Behind a slot in the mower's nose, leaf contacts grip the dock's two charging prongs. This part holds the leaves and keeps the poles apart.

From the ground under the rear axle's middle, x forward: the slot spans y ±62 and z 113 to 127, in the nose's 3 mm wall, whose bowed face stands at x 356 in the middle and at x 349 at the slot's ends. Prongs enter at y ±24.5, z 120, up to 19 mm off to either side, and their tips reach x 329. Each pole has two leaves, 0.3 mm thick and 42 mm wide, centred on the prong. Their heels lie on each other against a flat at x 315.5, held from behind by 2.9 mm screws 11 mm either side of the pole's middle, at z 120. They curl forward 6.7 mm above and below that height. The shell offers two bosses pointing down at (325, ±57), tips at z 134, for 3.5 mm screws.

Each leaf presses with 3 N. 29.4 V, 2 A, and rain blows in. 20,000 a year.

It carries live contacts, so it is moulded in flame-retardant ABS, which also insulates the poles.

A bar 9 mm high and 2.5 mm thick carries the leaves. It ends 4.5 mm above and below the prongs' height, short of where the leaves curl, so they stay free to flex. Its back is flat for their heels, and four bosses, 10.5 mm long, run forward from it to give the screws their depth.

A rib 22 mm high stands at each end, at y ±50, clear of the leaves. A third at y 0 parts the poles. It reaches furthest forward, to x 348, and is pointed, so that a prong coming in far off centre slides to its own side.

The shell's bosses end 13 mm above the tray's two ears, so hollow towers rise from these to meet them, with the screws inside. The mould parts at half height; a slide forms the flat and the screw holes.

The model, in build123d:

```python
"""Contact tray. The black frame behind the nose slot: a bar for the contacts, a rib at each side and a pointed one between the poles."""

import math
from build123d import *

WALL = 3  # the towers' ends, under the screws' heads
THIN_WALL = 2.5  # the ears
DRAFT = 1
CORE_DRAFT = 0.6
CLEAR = 3.9
SMALL_BOSS = 6.2
SMALL_PILOT = 2.3
TOWER_Z, TOWER_D = 134, 14
PRONG_Y = 24.5
PRONG_Z = 119
PRONG_T = 2
TRAY_X, TRAY_BAR, TRAY_SCREW = 315.5, 9, (325, 57)  # back and height of the bar that carries the contacts
TRAY_H, TRAY_SIDE, TRAY_DIVIDER = 22, (343, 50), 348  # height of the ribs behind the slot; ends of the outer two and of the pointed middle one
CONTACT_SCREW_Y = 11
PLATE_WALL = 3.5
TRAY_Z = PRONG_Z + PRONG_T / 2  # its middle
CONTACT_SCREWS = [Location((TRAY_X, side * PRONG_Y + y, TRAY_Z), (0, -90, 0)) for side in (-1, 1) for y in (-CONTACT_SCREW_Y, CONTACT_SCREW_Y)]  # Z backward


def slope(degrees):
    return math.tan(math.radians(degrees))


def both_sides(points):
    return [(x, side * y) for x, y in points for side in (-1, 1)]


def block(x0, x1, y0, y1, z0, z1):
    return Solid.make_box(x1 - x0, y1 - y0, z1 - z0, Plane((x0, y0, z0)))


def turned(*profile):
    """A profile of (radius, z), revolved about Z."""
    return Solid.revolve(Face(Wire.make_polygon([(r, 0, z) for r, z in profile])), 360, Axis.Z)


def rod(d, z0, z1):
    return Solid.make_cylinder(d / 2, z1 - z0, Plane.XY.offset(z0))


def boss(d, root, tip, draft=CORE_DRAFT):
    """A drafted boss or core pin, d across at its tip."""
    return turned((0, root), (d / 2 + abs(tip - root) * slope(draft), root), (d / 2, tip), (0, tip))


def pilot(d, mouth, end):
    """A cored screw hole with a lead-in."""
    lead = mouth + math.copysign(0.6, end - mouth)
    return turned((0, mouth), (d / 2 + 0.4, mouth), (d / 2, lead), (d / 2 - abs(end - lead) * slope(CORE_DRAFT), end), (0, end))


def rib(a, b, root, tip, thick=1.6):
    """A drafted rib from a to b, that thick at its tip."""
    a, b, grow = Vector(a), Vector(b), 2 * abs(tip - root) * slope(CORE_DRAFT)
    level = lambda z, more: Wire.make_rect((b - a).length + more, thick + more, Plane((a + b) / 2 + Vector(0, 0, z), x_dir=b - a, z_dir=(0, 0, 1)))
    return Solid.make_loft([level(root, grow), level(tip, 0)], ruled=True)


def tower(root, tip):
    """A hollow tower that a screw passes at its tip: its outside, and its core."""
    return boss(TOWER_D, root, tip, DRAFT), [boss(TOWER_D - 4.6, root - PLATE_WALL, tip - WALL, DRAFT), rod(CLEAR, tip - WALL, tip)]


def faceted(solid, facets, inset=0, sides=(1, -1)):
    """What is left of a solid behind the facets, and behind their mirror images."""
    for point, normal in facets:
        for side in sides if abs(Vector(normal).Y) > 1e-6 else (1,):
            p, n = (Vector(v.X, side * v.Y, v.Z) for v in (Vector(point), Vector(normal).normalized()))
            solid = solid.split(Plane(p - n * inset, z_dir=n), keep=Keep.BOTTOM)
    return solid


(end, half), ear = TRAY_SIDE, TRAY_Z + THIN_WALL / 2
with BuildPart() as tray:
    for way in (-1, 1):
        add(rib((TRAY_X + 1, -half), (TRAY_X + 1, half), TRAY_Z, TRAY_Z + way * TRAY_BAR / 2, 3))
        add([rib((TRAY_X - 1, y), (end, y), TRAY_Z, TRAY_Z + way * TRAY_H / 2, 1.8) for y in (-half, half)])
        divider = rib((TRAY_X - 1, 0), (TRAY_DIVIDER, 0), TRAY_Z, TRAY_Z + way * TRAY_H / 2, 2)
        add(faceted(divider, [((TRAY_DIVIDER, 0.5, TRAY_Z), (0.2, 1, way * slope(CORE_DRAFT)))]))
    with BuildSketch(Plane.XY.offset(ear)):
        for side in (-1, 1):
            with Locations((TRAY_SCREW[0], side * (half + TOWER_D / 2 + 1))):
                RectangleRounded(TOWER_D + 3, TOWER_D + 2, 1)
    extrude(amount=-THIN_WALL)
    outside, core = tower(ear, TOWER_Z)
    with Locations(*both_sides([TRAY_SCREW])):
        add(outside)
        add(core, mode=Mode.SUBTRACT)
    with Locations(*CONTACT_SCREWS):
        add(boss(SMALL_BOSS, 0, -10.5))
        add(pilot(SMALL_PILOT, 0, -9.6), mode=Mode.SUBTRACT)
    add(block(TRAY_X - 2, TRAY_X, 2 - half, half - 2, TRAY_Z - TRAY_H, TRAY_Z + TRAY_H), mode=Mode.SUBTRACT)  # flat for the contacts' heels

result = tray.part
```
